A robot's controller board stands on edge beside its mast. Its nearest screw is 53 mm from the front edge, so that edge gives when students push plugs in, and this piece must steady it. The datum is on the centreline of the mast's flank, 15 mm wide, 44 mm above the mast's foot. The board is 1.6 mm thick, its back lies 16.9 mm out from the flank, and its edge is 0.5 mm ahead of the mast's centreline; the board extends rearward from there. In the flank are two 2.8 mm peg holes, 3.5 mm deep, 4.75 mm behind and above the datum (a slot 3.3 mm long that points at the other hole) and 4.75 mm ahead and below, and a 1.7 mm pilot hole 4.75 mm ahead and above. A round 4 mm groove runs down the middle of each face of the mast, its centre 2.75 mm deep, and the pilot hole opens into the front one after 5.5 mm. The board must come off for repair. Ten a year.

The clamp is a block 15 x 15 mm that reaches 21.5 mm out from the mast. A slot 1.9 mm wide takes the board's edge with 0.15 mm of play on each face. It holds 8 mm of the board, and a lip almost 3 mm thick stands in front, so the edge is held both ways.

Two pegs 2.5 mm across and 3 mm long locate it and stop it turning, so one screw is enough. That is a 2.2 x 13 mm tapping screw. A full-length hole would need a much longer one, so the block's corner is cut away down to 5.5 mm from the mast. The head sits there, 7.5 mm of the screw reaches into the mast, and a screwdriver gets in from the board's side. The last 2 mm end in the mast's front groove, so 5.5 mm of thread bites: 2.5 times the screw's diameter, and enough for this load.

The load is only a hand on a plug. PA12 powder printing makes block, slot and pegs in one go.

The model, in OpenSCAD:

```openscad
// Board clamp. Steadies the board's front edge. It goes on with the board, on two pegs, and is screwed to the mast.

$fn = 96;
eps = 0.01;

GRID = 15;
HALF = GRID / 2;
EDGE = 0.4;  // chamfer on every block
GROOVE_DEPTH = 2.75;  // of the mast's grooves, from its face to the centre of the round
PEG_D = 2.5;
PEG_L = 3;
CORNER = HALF - GROOVE_DEPTH;  // middle of the land between two grooves
PEGS = [[CORNER, CORNER], [-CORNER, -CORNER]];
POST_SCREWS = [[CORNER, -CORNER], [-CORNER, CORNER]];
END_PLAY = 0.3;
SMALL_HOLE = 2.6;
PLATE_L = 180;
PLATE_FRONT = -75;
SLOT_X = [for (k = [0 : PLATE_L / GRID - 1]) PLATE_FRONT + HALF + GRID * k];
MAST_X = SLOT_X[2];
BOARD_X = [-38, 100];
BOARD_T = 1.6;
BOARD_Y = -24.4;  // its back
CLAMP_LIP = 3;
CLAMP_GRIP = 5.5;

reach = -BOARD_Y - HALF;
depth = reach + BOARD_T + CLAMP_LIP;
head = GRID - 2 * CORNER;  // side of the cut for the screw's head

// Centred, with every edge chamfered.
module block(size) {
    inset = 2 * EDGE;
    hull() {
        cube(size - [0, inset, inset], center = true);
        cube(size - [inset, 0, inset], center = true);
        cube(size - [inset, inset, 0], center = true);
    }
}

// Hangs under z = 0.
module peg() {
    translate([0, 0, -PEG_L])
        cylinder(h = EDGE, r1 = PEG_D / 2 - EDGE, r2 = PEG_D / 2);
    translate([0, 0, -PEG_L + EDGE])
        cylinder(h = PEG_L - EDGE + eps, d = PEG_D);
}

module clamp() {
    difference() {
        translate([0, -depth / 2, 0])
            block([GRID, depth, GRID]);

        translate([BOARD_X[0] - MAST_X - END_PLAY, -reach - BOARD_T / 2 - (BOARD_T + END_PLAY) / 2, -HALF - eps])
            cube([GRID, BOARD_T + END_PLAY, GRID + 2 * eps]);

        rotate([90, 0, 0]) {
            translate([POST_SCREWS[1][0], POST_SCREWS[1][1], -eps])
                cylinder(h = CLAMP_GRIP + 2 * eps, d = SMALL_HOLE);
            // the corner is cut away for the screw's head
            translate([-HALF - eps, HALF - head, CLAMP_GRIP])
                cube([head + eps, head + eps, depth]);
        }
    }

    rotate([90, 0, 0])
        for (p = PEGS)
            translate(p) peg();
}

clamp();
```
